A timer counts in one of four units. This rotor shows the chosen one in a window and carries the sliding contact that tells the circuit.

Datum: its own axis, z = 0 at the timer's face, forward positive, mm.
- Turns in a 10.2 bore through a floor from z -5.2 to -7.0.
- Driven by an idler: module 0.4, 20 degrees, 18 teeth, centre 10.8 away on +x.
- Window 5 x 3.6, centred at (-2.6,-2.2); a moving plate lies in front of z -2.25.
- A sprung nose, radius 0.7, presses inward from +x between z -6 and -7. Its free tip is 3.8 from the axis; lifted to 5.0 it presses with about 3 N. It must hold four positions.
- Contact: 0.1 thick, foot on z -12.55 with its front edge at x -2.4, two 1.0 holes at (-3.4,±1.2). Its fingers bend toward a board at z -14.
- 100,000 a year, turned by hand, rarely.

Gear, sign and switch drum turn together, so they are one acetal moulding, which slides well in its bore and under the nose.

The window's far corner lies 6.5 mm from the axis. The front boss is therefore 13.2 mm across, and 36 teeth put the tooth roots just outside it, at 6.7 mm radius. The boss ends at z -2.3, behind the moving plate.

Behind the gear a 10 mm drum runs back to the contact's seat. It has four grooves, 0.95 mm deep and 34 degrees wide, whose flanks pull the rotor home from about 17 degrees either side. Between them it can be left off a click, the price of four positions on so small a drum.

The drum is cored to a 2 mm wall, about 1 mm at the grooves, except under the contact's foot. Two 0.9 mm pegs pass the foot and are staked over it. The gate sits in a dimple, clear of the plate.

The model, in CadQuery:

```python
"""Unit disc."""

from math import acos, cos, degrees, radians, sin, sqrt, tan
import cadquery as cq

DRAFT = 0.5
END_PLAY = 0.2  # along the axis, between the floor and the gear's back


def polar(radius, angle):
    return radius * cos(radians(angle)), radius * sin(radians(angle))


FLOOR_Z = -5.2
MODULE, BACKLASH, PRESSURE_ANGLE = 0.4, 0.06, 20
DISC = 36
UNITS = 4
GEAR_BACK_Z = FLOOR_Z + END_PLAY
GEAR_Z = -3.6
DRUM_Z = -2.3
BARREL_R, BARREL_WALL, SEAT_Z = 5, 2, -12.55
GROOVE_R, FLANK_MID_R, GROOVE_ARC, LAND_ARC = 4.05, 4.55, 34, 3
DIMPLE_D = 1.2
DIMPLE_DEEP = 0.35
WIPER_T = 0.1
WIPER_FRONT = -2.4
PEGS = [(-3.4, -1.2), (-3.4, 1.2)]
PEG_D = 0.9
PEG_HEAD = 1.6
PEG_HEAD_H = 0.55


def gear_outline(teeth):
    """Involute spur gear with a tooth on +x."""
    pitch_r = MODULE * teeth / 2
    base_r, root_r, tip_r = pitch_r * cos(radians(PRESSURE_ANGLE)), pitch_r - 1.25 * MODULE, pitch_r + MODULE

    def involute(r):
        return tan(acos(base_r / r)) - acos(base_r / r)

    def half_angle(r):
        return 90 / teeth + degrees(involute(pitch_r) - involute(r) - BACKLASH / 4 / pitch_r)

    base, pitch, tip = half_angle(base_r), half_angle(pitch_r), half_angle(tip_r)
    step = 360 / teeth
    gear = cq.Workplane("XY", origin=(0, 0, GEAR_BACK_Z)).moveTo(*polar(root_r, -base))
    for i in range(teeth):
        a = i * step
        gear = (
            gear.lineTo(*polar(base_r, a - base))
            .threePointArc(polar(pitch_r, a - pitch), polar(tip_r, a - tip))
            .threePointArc(polar(tip_r, a), polar(tip_r, a + tip))
            .threePointArc(polar(pitch_r, a + pitch), polar(base_r, a + base))
            .lineTo(*polar(root_r, a + base))
            .threePointArc(polar(root_r, a + step / 2), polar(root_r, a + step - base))
        )
    return gear.close()


def barrel_outline(clicks):
    """Lobes for the detent. Their flanks are as long as the nose's lift allows at a slope that still pulls the rotor home."""
    half = min(GROOVE_ARC, 360 / clicks - LAND_ARC) / 2
    step = 360 / clicks
    barrel = cq.Workplane("XY", origin=(0, 0, GEAR_BACK_Z)).moveTo(*polar(BARREL_R, -half))
    for i in range(clicks):
        a = i * step
        barrel = (
            barrel.threePointArc(polar(FLANK_MID_R, a - half / 2), polar(GROOVE_R, a))
            .threePointArc(polar(FLANK_MID_R, a + half / 2), polar(BARREL_R, a + half))
            .threePointArc(polar(BARREL_R, a + step / 2), polar(BARREL_R, a + step - half))
        )
    return barrel.close()


count = DISC
clicks = UNITS
boss_at = (0, 0)
boss_d = 13.2

# barrel, drafted towards the seat
barrel_h = GEAR_BACK_Z - SEAT_Z
outline = barrel_outline(clicks).val()
seat_outline = outline.offset2D(-barrel_h * tan(radians(DRAFT)), "intersection")[0]
barrel = cq.Workplane(obj=cq.Solid.makeLoft([outline, seat_outline.moved(cq.Location((0, 0, -barrel_h)))]))

# cored out, but for the wiper's seat
core_r = BARREL_R - BARREL_WALL
core_y = sqrt(core_r**2 - WIPER_FRONT**2)
core = (
    cq.Workplane("XY", origin=(0, 0, SEAT_Z))
    .moveTo(WIPER_FRONT, -core_y)
    .threePointArc((core_r, 0), (WIPER_FRONT, core_y))
    .close()
    .extrude(barrel_h, taper=DRAFT)
)

gear = gear_outline(count).extrude(GEAR_Z - GEAR_BACK_Z)
boss = cq.Workplane("XY", origin=(*boss_at, GEAR_Z)).circle(boss_d / 2).extrude(DRUM_Z - GEAR_Z)
dimple = cq.Workplane(
    obj=cq.Solid.makeCone(
        DIMPLE_D / 2, DIMPLE_D / 2 + DIMPLE_DEEP, DIMPLE_DEEP, pnt=cq.Vector(0, 0, DRUM_Z - DIMPLE_DEEP)
    )
)

pegs = cq.Workplane("XY", origin=(0, 0, SEAT_Z)).pushPoints(PEGS).circle(PEG_D / 2).extrude(-WIPER_T)
peg_heads = (
    cq.Workplane("XY", origin=(0, 0, SEAT_Z - WIPER_T)).pushPoints(PEGS).circle(PEG_HEAD / 2).extrude(-PEG_HEAD_H)
)

result = barrel.cut(core).union(gear).union(boss).cut(dimple).union(pegs).union(peg_heads)
```
